A drive pod hangs behind each hull of a survey boat on a cross pin, held between two of these parts. Measured from the pin's axis, the part stands on a 6 mm plate of 6061 whose top is 41 mm lower and whose aft edge is 72 mm forward. A steel arm that keeps the pin from turning lies against its outer face, with a 28 mm spigot round the pin, an M6 screw 44 mm forward and a 6 mm dowel 62 mm forward. The pod's flat base begins 23 mm aft of the axis and lies 32 mm below it when level, and must be stopped once the tail has risen 20°. People carry the boat by the pods, which puts 75 N·m on each part. Salt water, 80 a year.

Three jobs meet in one flat shape: a bracket, a seat for the arm and a stop. I cut it by laser from 8 mm 6061-T6, tumble it and weld it to the plate along a 90 mm foot.

The tail ends in a horn whose underside is sloped at 20° and lies 32 mm from the pin's axis. The pod's base therefore meets it flat, over about 10 mm, instead of on a corner.

At the plate's aft edge the cheek is about 50 mm deep. There 75 N·m gives 75,000 / (8 × 50² / 6) = 22.5 MPa; beside the holes for the dowel and the spigot it is up to about 30 MPa. Both are low, which suits metal softened by welding. The upper edge is rounded 60 mm over the root.

The spigot's seat, the dowel hole and the M6 thread are finished after welding, in line with the opposite cheek, since weld pull would otherwise tilt the pin.

The part in FreeCAD (millimetres):

```python
"""Hinge cheek, drawn lying flat: x points aft, y points up on the boat, and z runs across it. About the pod pin, whose torque arm is dowelled to it. The horn at its tail stops the pod as it swings up."""

import math
import FreeCAD as App
import Part
from FreeCAD import Vector

SKI_Z = 465
STERN_PLATE_X = (1385, 1573)
STERN_PLATE_T = 6
POD_X = 1645
POD_Z = 310
POD_PIN = 202
POD_LIFT = 20
PAD_TOP = 162
LUG_BASE_T = 8
LUG_DROP = POD_PIN - PAD_TOP - LUG_BASE_T
CHEEK_T = 8
CHEEK_HORN = 36
CHEEK_FOOT = 90
ARM_SPIGOT = 28
ARM_SCREW_X = -44
ARM_DOWEL_X = -62
ARM_DOWEL = 6


def sin(degrees):
    return math.sin(math.radians(degrees))


def cos(degrees):
    return math.cos(math.radians(degrees))


def outline(points):
    """A face through (x, y) corners; a third number rounds that corner."""
    spots, edges, ends = [Vector(p[0], p[1], 0) for p in points], [], []
    for k, p in enumerate(spots):
        r = points[k][2] if len(points[k]) > 2 else 0
        back, on = (spots[k - 1] - p).normalize(), (spots[(k + 1) % len(spots)] - p).normalize()
        half = math.degrees(back.getAngle(on)) / 2
        run = r * cos(half) / sin(half)
        ends.append((p + back * run, p + (back + on).normalize() * (r / sin(half) - r) if r else None, p + on * run))
    for (a, middle, b), (c, _, _) in zip(ends, ends[1:] + ends[:1]):
        if middle is not None:
            edges.append(Part.Arc(a, middle, b).toShape())
        if (c - b).Length > 1e-6:
            edges.append(Part.LineSegment(b, c).toShape())
    return Part.Face(Part.Wire(edges))


def hole(d, x):
    """A cutter through the cheek, on the x axis."""
    return Part.makeCylinder(d / 2, CHEEK_T, Vector(x, 0, 0))


base, heel = SKI_Z + STERN_PLATE_T - POD_Z - POD_PIN, STERN_PLATE_X[1] - POD_X
horn = [(LUG_DROP * sin(POD_LIFT) + run * cos(POD_LIFT), run * sin(POD_LIFT) - LUG_DROP * cos(POD_LIFT)) for run in (0, CHEEK_HORN)]
cheek = outline([(heel - CHEEK_FOOT, base), (heel, base), (heel + 5, base + 6, 10), horn[0], (*horn[1], 2), (14, 26, 20), (heel, 10, 60), (heel - CHEEK_FOOT, base + 10, 4)]).extrude(Vector(0, 0, CHEEK_T))
cheek = cheek.cut(hole(ARM_SPIGOT, 0))
cheek = cheek.cut(hole(ARM_DOWEL, ARM_DOWEL_X))
cheek = cheek.cut(hole(6, ARM_SCREW_X))

result = cheek
Part.show(result)
```
